A robot's upper rear cover is a 1.5 mm steel skin, 540 mm wide, wrapped round two 70 mm corners. This part holds its top edge in shape and fixes it to the chassis. Four posts with M5 threads end 1.5 mm under the flat top cover, whose screws go down into them. From the centre line, and in from the skin's outer rear face, they stand at ±125 / 19 mm and ±238 / 53 mm. The side covers begin 74.5 mm in, edge to edge with the skin's ends. The skin reaches 149 mm below this part, and its foot is free. The posts stand on a 6 mm steel plate, 115 mm below this part, whose edge lies half a millimetre inside the skin. Emergency stop buttons sit in the skin 31 mm below this part and may be struck with 200 N. One per robot makes 200 a year.

The gap between posts and top cover sets the thickness: 1.5 mm. That suits a flat DC01 plate, laser-cut, stitch welded into the skin and powder coated with it. The top cover's own screws pass through four 5.5 mm holes and clamp it, so the rear cover needs no extra screws along its top.

The plate follows the skin across the back and round both corners, and ends 74 mm in, half a millimetre from the side covers. Six 14 mm tabs touch the skin for the welds; between them the edge stands 2 mm back.

A blow of 200 N on a stop button, 31 mm lower, twists the rib with 6.2 Nm. The two rows of posts are 34 mm apart and could hold that with about 180 N, but the thin plate can't be counted on to bring it to them: shared evenly by all six tabs, it bends them at 6200 / (84 x 1.5² / 6) = 197 MPa, and DC01 may yield from 140 MPa. The steel plate under the posts takes it instead. Once the skin has swung in by half a millimetre there, 115 mm down, it lands on the plate's edge, and 200 x 31 / 115 = 54 N balances the blow. The rib has then turned by only 0.25 degrees, so that gap must not be made wider. The skin's ends may touch the side covers first, but two 1.5 mm edges can slip past each other, so they aren't counted on. Across the middle the strip is 28.5 mm deep, and the space inside stays open.

The model, in CadQuery:

```python
"""Rear rib. The origin is the robot's middle: +y points to the rear, and the skin's outer rear face is at y = 425. z = 0 is the underside, which rests on the posts."""

import cadquery as cq


def both(*points):
    """Each point on the right (-x) and on the left (+x)."""
    return [(side * x, y) for x, y in points for side in (-1, 1)]


CLEAR = {3: 3.4, 4: 4.5, 5: 5.5, 6: 6.6, 8: 9, 10: 11}
WIDTH = 540
LENGTH = 850
SKIN = 1.5
END_LAND = 4
REAR_R = 70
REAR_END = LENGTH / 2 - REAR_R - END_LAND
RIB_TABS = (-245, -150, -50, 50, 150, 245)
REAR_POSTS = both((125, 406), (238, 372))


def symmetric(half):
    """An outline from its half at +x."""
    return [*half, *[(-x, y) for x, y in reversed(half) if x]]


inner_edge = [(150, 393), (222, 360), (225, REAR_END)]
thickness = SKIN


def plan(inset=0):
    """The rear end of the body's outline, as a plate."""
    rear = LENGTH / 2 - inset
    return (
        cq.Workplane("XY")
        .moveTo(0, (REAR_END + rear) / 2)
        .rect(WIDTH - 2 * inset, rear - REAR_END)
        .extrude(thickness)
        .edges("|Z and >Y")
        .fillet(REAR_R - inset)
    )


tabs = (
    cq.Workplane("XY")
    .pushPoints([(x, 0) for x in RIB_TABS])
    .rect(14, LENGTH)
    .extrude(thickness)
    .intersect(plan(SKIN))
)

result = (
    plan(SKIN + 2)
    .union(tabs)
    .cut(cq.Workplane("XY").polyline(symmetric(inner_edge)).close().extrude(thickness))
    .cut(cq.Workplane("XY").pushPoints(REAR_POSTS).circle(CLEAR[5] / 2).extrude(thickness))
)
```
